Design the body that carries six limp fingers under a water manifold, on a head that lifts jellyfish. Datum: middle of the lower face, x lengthwise, z up.

- Manifold: 89 × 33 mm, underside at z 40.5. M2 × 20 screws rise into it on 83 × 27 mm. Carry through its spare holes on 65 × 27 mm.
- Under it hang four bolt heads, 2 mm high, on a 19 mm square, and six couplings on y 0 at 12.3 mm pitch. Their 11 mm rings lie between z 28 and 35. Below them, 1.5 mm tubes dip to z 2.7.
- Finger seats: x ±38.7, z 15, leaning in 1°; and y ±17.6, z 16, leaning in 17°, at x −17 and 12. Each takes a 20 mm clamp with holes on a 16 mm square; its M2 screws enter 4 mm.
- Each tube leaves at a finger's root, 11 mm up the wall from its seat.

Side load at the face 0.77 N, in sea water. Ten a year, with no money for a tool.

Ten a year without a tool means a print. I use clear resin, built with the trough open upward.

The couplings and tubes need the middle, so the body is a hollow trough with 2.5 mm walls that follow the seats' lean. Its face is 78 × 45 mm, with 1 mm bevels where an animal may touch.

Windows start at z 26, level with the finger roots. The side ones are 10 mm wide. The end ones are 18 mm, because the row of rings is 72.5 mm long and the trough only 72.0 mm inside at that height.

A 2.5 mm wall is too thin for 4 mm of thread, so each pilot hole of 1.7 mm has a boss behind it, 5 mm deep in all.

Two rails, 7.5 mm high, carry the manifold, and their ends form ears for its screws. A dish 6 mm deep, cut into their inner sides, clears the bolt heads.

The four spare holes go through the rails too, but come out right over the leaning side walls. A 4 mm nut there, 1.6 mm high, would run up to 1.4 mm into the wall, so they take no screw and nut. They are 1.7 mm pilots instead, in which thread-forming M2 screws from above hold, with up to 7.5 mm of thread in the rails.

CAD program (FreeCAD, mm):

```python
"""Palm."""

import FreeCAD as App
import Part
from FreeCAD import Vector
from math import cos, radians, tan

PALM_L, PALM_W, PALM_H = 78, 45, 33
SIDE_LEAN, END_LEAN = 17, 1
PALM_WALL, PALM_BEVEL = 2.5, 1
RAIL_H, RAIL_GAP, EAR_R = 7.5, 19, 3
SCOOP_L, SCOOP_W, SCOOP_DEPTH, SCOOP_R, SCOOP_BLEND = 44, 28, 6, 8, 4  # a dish that clears the flange bolts' heads
SILL_Z, SIDE_WINDOW_W, END_WINDOW_W = 26, 10, 18
PILOT_D, BOSS_D, BOSS_L = 1.7, 4.5, 5
BAR_L = 89
BAR_W = 33
BAR_Z = PALM_H + RAIL_H
CORNER_PITCH = (83, 27)
SPARE_PITCH = (65, 27)
M2_CLEAR_PRINTED = 2.5
CLAMP_HOLE_PITCH = 16
SIDE_SEAT_Z, END_SEAT_Z = 16, 15
LEFT_SEAT_X, RIGHT_SEAT_X = -17, 12

# One finger's place: the way its wall looks, in degrees from +x, and its place along a side wall
LEFT = (180, 0)
RIGHT = (0, 0)
FRONT_LEFT = (-90, LEFT_SEAT_X)
FRONT_RIGHT = (-90, RIGHT_SEAT_X)
BACK_LEFT = (90, LEFT_SEAT_X)
BACK_RIGHT = (90, RIGHT_SEAT_X)
FINGERS = (LEFT, RIGHT, FRONT_LEFT, FRONT_RIGHT, BACK_LEFT, BACK_RIGHT)

Y_AXIS, Z_AXIS = Vector(0, 1, 0), Vector(0, 0, 1)


def grid(pitch):
    """The four corners of a hole pattern."""
    return [(i * pitch[0] / 2, j * pitch[1] / 2) for i in (-1, 1) for j in (-1, 1)]


def seat(finger):
    """The middle of a clamp's seat: x out of the wall, z up it."""
    facing, along = finger
    at_end = facing % 180 == 0
    half, lean, z = (PALM_L / 2, END_LEAN, END_SEAT_Z) if at_end else (PALM_W / 2, SIDE_LEAN, SIDE_SEAT_Z)
    middle = App.Placement(Vector(along, 0, z), App.Rotation(Z_AXIS, facing))
    return middle * App.Placement(Vector(half - z * tan(radians(lean)), 0, 0), App.Rotation(Y_AXIS, -lean))


def clamp_holes():
    """A clamp's holes on its seat, z out of the wall. Only the upper row has screws."""
    return [
        App.Placement(Vector(0, side * CLAMP_HOLE_PITCH / 2, row * CLAMP_HOLE_PITCH / 2), App.Rotation(Y_AXIS, 90))
        for row in (1, -1)
        for side in (-1, 1)
    ]


def trough(wall, top):
    """The palm's outer body, or with a wall the room inside it."""
    sections = []
    for z in (wall, top):
        x, y = (
            size / 2 - z * tan(radians(lean)) - wall / cos(radians(lean))
            for size, lean in ((PALM_L, END_LEAN), (PALM_W, SIDE_LEAN))
        )
        corners = [Vector(-x, -y, z), Vector(x, -y, z), Vector(x, y, z), Vector(-x, y, z)]
        sections.append(Part.makePolygon(corners + corners[:1]))
    return Part.makeLoft(sections, True, True)


def centred_box(length, width, height, x, y, z):
    """A box centred on x and y that stands on z."""
    return Part.makeBox(length, width, height, Vector(x - length / 2, y - width / 2, z))


def rounded_box(length, width, height, radius, y, z):
    """A centred box with rounded upright edges."""
    box = centred_box(length, width, height, 0, y, z)
    upright = [e for e in box.Edges if e.BoundBox.ZLength > height / 2]
    return box.makeFillet(radius, upright)


palm = trough(0, PALM_H)
palm = palm.makeChamfer(PALM_BEVEL, [e for e in palm.Edges if e.CenterOfMass.z < PALM_H - 1])
palm = palm.cut(trough(PALM_WALL, PALM_H))

# Windows through which the feed tubes reach the finger roots
palm = palm.cut(centred_box(PALM_L, END_WINDOW_W, PALM_H, 0, 0, SILL_Z))
for x in (LEFT_SEAT_X, RIGHT_SEAT_X):
    palm = palm.cut(centred_box(SIDE_WINDOW_W, PALM_W, PALM_H, x, 0, SILL_Z))

# Two rails, whose ends are the four ears
rail_holes = [Part.makeCylinder(M2_CLEAR_PRINTED / 2, RAIL_H, Vector(x, y, PALM_H)) for x, y in grid(CORNER_PITCH)]
# pilots for screws from above, as the walls leave no room for nuts
rail_holes += [Part.makeCylinder(PILOT_D / 2, RAIL_H, Vector(x, y, PALM_H)) for x, y in grid(SPARE_PITCH)]
rails = []
for side in (-1, 1):
    rail = rounded_box(BAR_L, (BAR_W - RAIL_GAP) / 2, RAIL_H, EAR_R, side * (BAR_W + RAIL_GAP) / 4, PALM_H)
    rails.append(rail.cut(rail_holes))
palm = palm.fuse(rails)

scoop = rounded_box(SCOOP_L, SCOOP_W, SCOOP_DEPTH, SCOOP_R, 0, BAR_Z - SCOOP_DEPTH)
scoop = scoop.makeFillet(SCOOP_BLEND, [e for e in scoop.Edges if e.BoundBox.ZMax < BAR_Z - SCOOP_DEPTH / 2])
palm = palm.cut(scoop)

# Four pilot holes at each clamp's seat, each with a boss behind the wall
boss = Part.makeCylinder(BOSS_D / 2, BOSS_L - PALM_WALL / 2, Vector(0, 0, -BOSS_L))  # starts within the wall
pilot = Part.makeCylinder(PILOT_D / 2, BOSS_L + 2, Vector(0, 0, -BOSS_L - 1))
places = [(seat(f) * hole).toMatrix() for f in FINGERS for hole in clamp_holes()]
palm = palm.fuse([boss.transformed(place) for place in places])
palm = palm.cut([pilot.transformed(place) for place in places])

result = palm
Part.show(result)
```
